- First segment of a digit on a child's wrist-driven prosthetic hand, between knuckle and fingertip.
- Datum: knuckle axis; y toward the tip, z up with the digit straight.
- Knuckle: slot 5.8 wide with its roof at z 6.4, cheeks of radius 6, pin 4.1. A stop bar's front face stands at y 0, from z 6.4 to 9.2. Neighbouring digits are 14 apart.
- Fingertip: pivot at y 23, fork slot 5.8 wide, cheeks of radius 6, pin 4.1. Its top edge starts 4.5 behind that pivot, 7.5 above it, and must stop on the link when the tip droops 10°.
- Both joints bend 90° from their stops: the knuckle from straight, the fingertip from its 10° droop.
- A 0.9 mm line at 22 N passes below both pivots, then turns up behind the knuckle. 14.3 mm of it must bend both joints by nearly 90°, knuckle leading.
- A 1.8 mm elastic passes 4.1 above both pivots.
- 100 a year; sweat, up to 40 °C.

The line sets the inside of this piece. 14.3 mm over nearly 90° asks for arms that add up to about 9.3 mm. The line turns round a 4 mm radius set 0.7 mm below the knuckle pivot, an arm of about 5.1 mm. A rounded lip keeps it near the middle joint, where 3.8 mm is left at full bend. The larger arm makes the knuckle lead.

Both tongues are 5.2 mm wide, for 0.3 mm of play on each side. The cord groove is 2.2 mm wide and leaves 1.5 mm of tongue beside it. The elastic has a 2.2 mm square tunnel with rounded corners.

A lug 9 mm high meets the stop bar, and a ridge in front meets the fingertip's two cheeks. The body tapers from 11.2 to 10 mm, so neighbours 14 mm apart don't touch.

It is printed in PLA, underside down, so that the strands run from bore to bore and the tunnels bridge across.

The model, in build123d:

```python
"""Proximal link."""

from build123d import *

LINK_LENGTH = 23
TIP_REST = 10  # an open fingertip droops so far
JOINT_R, JOINT_GAP = 6, 0.4
BORE = 4.5
TONGUE_W = 5.2
PLAY = 0.2
LEAD_IN = 0.3
ELASTIC_D = 1.8
TUNNEL_W, TUNNEL_R = ELASTIC_D + 2 * PLAY, 0.8  # a rounded square, whole layers high, in which the elastic slides
TUNNEL_Z = 4.1  # the elastic, above the pivots
LINK_W, LINK_FRONT_W = 11.2, 10
LINK_SHOULDER = 6.6
LUG_L, LUG_Z = 4, 9
RIDGE_Z = 7.1
GROOVE_W = 2.2  # both cords turn round the knuckle in this groove, clear of the palm's stop bar
KNUCKLE_PULLEY_R, KNUCKLE_PULLEY_Z, MIDDLE_PULLEY_R = 4, -0.7, 3.3
LINE_LIP, LIP_R = (17.5, -2.8), 0.8  # keeps the line near the middle joint, with an arm of 3.8 left at full bend
LINE_TUNNEL, LINE_ROOF_Z = (8, 16.5), 0.3
WING = (-4.5, 7.5)
MIDDLE_JOINT = Pos(0, LINK_LENGTH, 0) * Rot(-TIP_REST, 0, 0)


def across(y):
    """The plane across the hand at y, with x to the right and z up; it extrudes toward -y."""
    return Plane.XZ.offset(-y)


def slab(x0, x1, y0, y1, z0, z1):
    return Solid.make_box(x1 - x0, y1 - y0, z1 - z0, Plane((x0, y0, z0)))


def bore(d, x0, x1):
    """A pivot bore along x with a lead-in at both mouths."""
    r = d / 2
    with BuildPart() as body:
        with BuildSketch():
            Polygon((x0 - 0.1, 0), (x1 + 0.1, 0), (x1 + 0.1, r + LEAD_IN + 0.1), (x1 - LEAD_IN, r), (x0 + LEAD_IN, r), (x0 - 0.1, r + LEAD_IN + 0.1), align=None)
        revolve(axis=Axis.X)
    return body.part


ridge = LINK_LENGTH + WING[0] + 2

# the line's tunnel: a roof from one pulley to the other, and a floor that rises to the lip
pulleys = [(Vector(0, KNUCKLE_PULLEY_Z), KNUCKLE_PULLEY_R), (Vector(LINK_LENGTH, 0), MIDDLE_PULLEY_R)]
rear, front = [centre + Vector(0, 0.02 - radius).rotate(Axis.Z, side * 40) for (centre, radius), side in zip(pulleys, (1, -1))]
eaves = [(LINE_LIP[0], LINE_ROOF_Z), (LINE_TUNNEL[0], LINE_ROOF_Z)]
with BuildSketch() as floor:
    Polygon((LINE_TUNNEL[0] + LIP_R, -JOINT_R), (LINE_TUNNEL[1] - LIP_R, -JOINT_R), LINE_LIP, align=None)
    offset(amount=LIP_R)

with BuildPart() as link:
    # rounded body, hollowed in front for the fingertip's cheeks
    for y, width in ((LINK_SHOULDER, LINK_W), (ridge, LINK_FRONT_W)):
        with BuildSketch(across(y)):
            with BuildLine():
                flank = Spline((width / 2 - 1.2, -JOINT_R), (width / 2, 0), (width / 2 - 0.7, 4.5), (TONGUE_W / 2 + 0.3, RIDGE_Z + 0.3))
                mirror(about=Plane.YZ)
                for end in (flank @ 0, flank @ 1):
                    Line(end, (-end.X, end.Y))
            make_face()
    loft()
    with Locations(Pos(0, LINK_LENGTH, 0) * Rot(0, 90, 0)):
        Cylinder(JOINT_R + JOINT_GAP, 2 * LINK_W, mode=Mode.SUBTRACT)
    add(MIDDLE_JOINT * slab(-LINK_W, LINK_W, WING[0], 5, 0, 12), mode=Mode.SUBTRACT)
    add(MIDDLE_JOINT * slab(-LINK_W, LINK_W, 0.05 - JOINT_R - JOINT_GAP, 5, -12, 0), mode=Mode.SUBTRACT)

    # tongues and stop lug
    with BuildSketch(Plane.YZ):
        SlotCenterPoint((LINK_LENGTH / 2, 0), (LINK_LENGTH, 0), 2 * JOINT_R)
        Rectangle(LINK_LENGTH / 2, LUG_Z, align=Align.MIN)
    extrude(amount=TONGUE_W / 2, both=True)

    # saddle from the lug to the ridge
    with BuildSketch(Plane.YZ):
        with BuildLine():
            saddle = Spline((LUG_L - 0.3, LUG_Z + 0.3), (7, 6.9), (11.5, 6.1), (ridge + 0.5, RIDGE_Z + 0.2))
            Polyline(saddle @ 1, (ridge + 0.5, 12), (LUG_L, 12), saddle @ 0)
        make_face()
    extrude(amount=LINK_W, both=True, mode=Mode.SUBTRACT)

    with Locations((0, 0, 0), (0, LINK_LENGTH, 0)):
        add(bore(BORE, -TONGUE_W / 2, TONGUE_W / 2), mode=Mode.SUBTRACT)

    # tunnels for the elastic and the line, which a groove joins round the back of the knuckle; the line runs over rounded lips
    with BuildSketch(across(LINK_LENGTH + 10)):
        with Locations((0, TUNNEL_Z)):
            RectangleRounded(TUNNEL_W, TUNNEL_W, TUNNEL_R)
    extrude(amount=LINK_LENGTH + 20, mode=Mode.SUBTRACT)
    with BuildSketch(Plane.YZ) as groove:
        Polygon((-10, -10), (LINK_LENGTH + 10, -10), (LINK_LENGTH + 10, -2), (LINK_LENGTH, -2), front, *eaves, rear, (-0.5, 0), (-0.5, 10), (-10, 10), align=None)
        fillet([groove.vertices().sort_by_distance(corner)[0] for corner in eaves], 2)
        for centre, radius in pulleys:
            with Locations(centre):
                Circle(radius, mode=Mode.SUBTRACT)
        add(floor.sketch, mode=Mode.SUBTRACT)
    extrude(amount=GROOVE_W / 2, both=True, mode=Mode.SUBTRACT)

result = link.part
```
